- Connects a drone's thin steel rotor shaft to a propeller that users can replace. Datum: the shaft's upper step; z up.
- Shaft end: 1.4 mm, knurled, from z = 0 to 4.8.
- Below: a loose 2.2 mm sleeve touches the part at z = 0. A fixed bearing tower ends at z = -0.5, with a mouth of 4.85 mm.
- Propeller: hexagonal socket, 3.8 mm across flats at z = 1, narrowing by 0.7° a side up to its floor at z = 10. A 1.7 mm tapping screw comes down through that floor, and its tip reaches z = 6.4.
- The part's height on the shaft sets the rotor's end play.
- 5.4 mN m and 0.43 N upward; 400,000 a year.

The torque must pass through a joint that the user can undo, so the part is a hexagon that fills the propeller's socket with 0.1 mm of play across flats. It carries the same taper, which also lets it leave the mould. Acetal is stiff, keeps its size in damp air and grips a knurl well.

The lower bore is 1.37 mm, a 0.03 mm press, and blind. Pressed until the shaft meets its floor at 4.8 mm, the part lands at the right height and the end play needs no gauge. The screw's 1.4 mm pilot starts 0.9 mm above that floor, so the screw reaches 3.6 mm into the hexagon and never touches the shaft.

At the foot is a 4.8 mm collar, 1 mm thick. It shades nearly all of the tower's 4.85 mm mouth and keeps most falling dust off the upper bearing.

The part in build123d (millimetres):

```python
"""Propeller adapter. The shaft's upper step, z = 0 in the brief, is at z = 16.5 (ADAPTER_Z) here."""

from build123d import *

DRAFT = 0.7
PLAY = 0.1
LARGE, GUARD_SCREW = [(1.7, length, 1.4, 1.9, 3.4) for length in (5, 6)]
COLLAR_Z = -7
SHAFT_L = 28.3
SHAFT_TOP_D = 1.4
KNURL_GRIP = 0.03
LEAD_IN = 0.3
ADAPTER_Z, ADAPTER_D, HEX_Z, HEX_TOP, HEX_AF = 16.5, 4.8, 17.5, 26.5, 3.7
PROP_SEAT = 27.9
UP = (Align.CENTER, Align.CENTER, Align.MIN)
CUT = Mode.SUBTRACT


def rod(d, low, high, mode=Mode.ADD):
    """A straight pin or seat between two heights."""
    with Locations((0, 0, low)):
        Cylinder(d / 2, high - low, align=UP, mode=mode)


def mouth(d, z, way, size=LEAD_IN, mode=Mode.SUBTRACT):
    """The lead-in of a bore that opens at height z, upward for way 1 and downward for -1."""
    with Locations((0, 0, z - way * size / 2)):
        Cone(*(d / 2, d / 2 + size)[::way], size, mode=mode)


def drafted(outline, root, tip, mode=Mode.ADD, draft=DRAFT):
    """The outline at height root, extruded to height tip and narrowing toward it."""
    face = Face(outline.face().outer_wire())
    solid = Solid.extrude_taper(face, face.normal_at() * abs(tip - root), draft)
    add((solid if face.normal_at().Z * (tip - root) > 0 else solid.mirror(Plane.XY)).translate((0, 0, root)), mode=mode)


def hexagon(across):
    with BuildSketch() as outline:
        RegularPolygon(across / 2, 6, major_radius=False)
    return outline.sketch


with BuildPart() as adapter:
    rod(ADAPTER_D, ADAPTER_Z, HEX_Z)
    drafted(hexagon(HEX_AF), HEX_Z, HEX_TOP)
    chamfer(adapter.faces().sort_by(Axis.Z)[-1].edges(), 0.3)
    rod(SHAFT_TOP_D - KNURL_GRIP, ADAPTER_Z, COLLAR_Z + SHAFT_L, CUT)  # the floor of this bore sets the rotor's end play
    mouth(SHAFT_TOP_D - KNURL_GRIP, ADAPTER_Z, -1, LEAD_IN - PLAY)
    rod(LARGE[2], PROP_SEAT - LARGE[1] - 0.7, HEX_TOP, CUT)

result = adapter.part
```
